A gas strut lifts the head of a bench press. Its upper ball stud screws into the head's side wall, its lower one into the base frame, and both balls must run in one plane so that the strut is not pulled sideways. That puts the upper stud's shoulder 9.6 mm outside the wall. Design what fills this distance.

The stud has an M6 thread, 18 mm long, which passes through the part and 3.5 mm of sheet into a nut fixed inside. Its shoulder is a hexagon, 8 mm across flats, and the ball's centre lies 11 mm beyond it. The strut pushes with up to 200 N, square to the stud. 1,500 a year, in a damp kitchen.

The strut bends the stud: 200 N x 20.6 mm = 4.1 N m at the wall. An M6 thread alone would see close to 390 MPa there. A stiff sleeve clamped between shoulder and wall takes that bending instead.

It is a plain ring, 20 mm outside and 9.6 mm long, turned from 6061-T6 bar and tumbled. On its section of about 780 mm³ the bending is only 5 MPa, and the wide foot spreads the load over the thin sheet.

The bore is 6.6 mm, the normal clearance for M6 and no more, because the small hexagon has only about 21 mm² to bear on. The stud must be tight enough to keep the joint closed, but a heavy hand would dent the aluminium, so it is fitted to a set torque.

The model, in OpenSCAD:

```openscad
// Strut spacer.

$fn = 96;

clear_m6 = 6.6;  // clearance hole
frame_y = 135;
head_y = 127;
strut_washer = 1.6;
strut_y = frame_y + strut_washer;

outside = 20;
height = strut_y - head_y;
eps = 0.01;

module ring(bore, outside, height) {
    difference() {
        cylinder(d = outside, h = height);
        translate([0, 0, -eps])
            cylinder(d = bore, h = height + 2 * eps);
    }
}

ring(clear_m6, outside, height);
```
